This is the front half of a small humanoid's head. It gives the robot its face, and is often the first thing to hit the floor.
- Datum: the seam with the rear half, and the head's underside. At the seam the head is 34 mm wide and 35 mm high. A 2.5 mm hole goes down through the crown there, on the centreline, and half of it lies in each half of the head.
- An upright neck plate, 1.2 mm thick, comes in through the underside. It is 22 mm wide there, and its front face lies 8.2 mm ahead of the seam.
- The plate has two 2.2 mm holes on the centreline, 9 and 18.5 mm above the underside. Screws of 2 mm come through them from behind and reach 5 mm past the plate. They must hold both halves, and no screw may show on the face.
- The head turns 90 degrees each way on a servo, so it should be light.
- A year's need is 1,000.

A light shell that lands on its face wants a tough plastic, so I mould it in ABS with 1.5 mm walls. It is 24 mm deep, with flat facets that narrow towards the front. They form the face and also let it leave the tool.

Two bosses, 4.1 mm thick, run back from the front wall and end 8.2 mm from the seam, against the neck plate. The screws from behind pull them onto it, so the plate carries the head directly. At the seam the rims only meet, without a gap, and keep the halves from rocking sideways about the line of screws. The pilot holes narrow from 1.6 mm at the mouth to 1.4 mm at the bottom. They are blind and stop 1.4 to 2 mm short of the outside, so the face stays whole.

A slot 22.4 mm wide in the underside lets the plate in with 0.2 mm on each side. For the eyes I cut a visor slot of 15 x 4 mm through the front, 27 mm up, well above the upper boss.

The part in CadQuery (millimetres):

```python
"""Head front. It lies face up: z runs forward from the seam, and y up from the head's underside."""

from math import radians, sin
import cadquery as cq

PILOT = 1.6
DRAFT, FINE_DRAFT = 1, 0.5
WALL, THIN_WALL = 1.8, 1.5
STRAP_HALF = 11
BOSS_D = 4.4
HEAD_SEAM = 3
HEAD_H = 35
HEAD_HALF = 17
HEAD_FORE = 24
HEAD_FRONT = ((0, 0), (HEAD_H, 0), (34.5, HEAD_FORE), (1.5, 22))
HEAD_FRONT_PLAN = ((HEAD_HALF, 0), (12, 20), (4, 25))
HEAD_SCREWS = (9, 18.5)
CROWN_HOLE = 2.5
VISOR, VISOR_AT, VISOR_DEEP = (15, 4), 27, 7
NECK_X = 11.2
PACK_HALF = 48


def pegs(places, d, start, end, draft=FINE_DRAFT):
    """Round bosses or cored holes along z, d across at start and wider toward end."""
    grow = abs(end - start) * sin(radians(draft))
    peg = cq.Solid.makeCone(
        d / 2, d / 2 + grow, abs(end - start), cq.Vector(0, 0, start), cq.Vector(0, 0, end - start)
    )
    return cq.Workplane("XY").pushPoints(places).eachpoint(lambda loc: peg.moved(loc))


def block(centre, size, start, end, draft=FINE_DRAFT):
    """A rib, pocket or notch along z, of that size at start and wider toward end."""
    grow = 2 * abs(end - start) * sin(radians(draft))
    return (
        cq.Workplane(cq.Plane((*centre, end), (1, 0, 0), (0, 0, start - end)))
        .rect(size[0] + grow, size[1] + grow)
        .extrude(abs(end - start), taper=draft)
    )


def faceted(side, plan, inset=0):
    """A closed shell's body over z = 0 from its side view (y, z) and half its plan (x, z); inset gives the room inside."""
    below = -3 * WALL
    views = (
        ("YZ", [(side[0][0], below), (side[1][0], below), *side[1:], side[0]]),
        ("XZ", [(plan[0][0], below), *plan, *[(-x, z) for x, z in plan[::-1]], (-plan[0][0], below)]),
    )
    body = cq.Workplane("XY").box(
        4 * PACK_HALF, 4 * PACK_HALF, 2 * PACK_HALF, centered=(True, True, False)
    )
    for plane, corners in views:
        view = cq.Workplane(plane).polyline(corners).close()
        if inset:
            view = view.offset2D(-inset, "intersection")
        body = body.intersect(view.extrude(2 * PACK_HALF, both=True))
    return body


HEAD_TUBES = [(0, z) for z in HEAD_SCREWS]
NECK_SEAT = NECK_X - HEAD_SEAM


def crown_hole():
    """Half of it lies in each shell."""
    return cq.Workplane("XZ").workplane(offset=-HEAD_H - 1).circle(CROWN_HOLE / 2).extrude(6)


def neck_slot():
    return block((0, 0), (2 * STRAP_HALF + 0.4, 5), NECK_SEAT + 0.2, -1, DRAFT)


bosses = faceted(HEAD_FRONT, HEAD_FRONT_PLAN, THIN_WALL / 2).intersect(
    pegs(HEAD_TUBES, BOSS_D - 0.3, NECK_SEAT, HEAD_FORE)
)
shell = (
    faceted(HEAD_FRONT, HEAD_FRONT_PLAN)
    .cut(faceted(HEAD_FRONT, HEAD_FRONT_PLAN, THIN_WALL))
    .union(bosses)
    .cut(pegs(HEAD_TUBES, PILOT - 0.2, HEAD_FORE - 3, NECK_SEAT - 1))
    .cut(neck_slot())
    .cut(crown_hole())
    .cut(block((0, VISOR_AT), VISOR, HEAD_FORE - VISOR_DEEP, HEAD_FORE + 2, 0))
)

result = shell
```
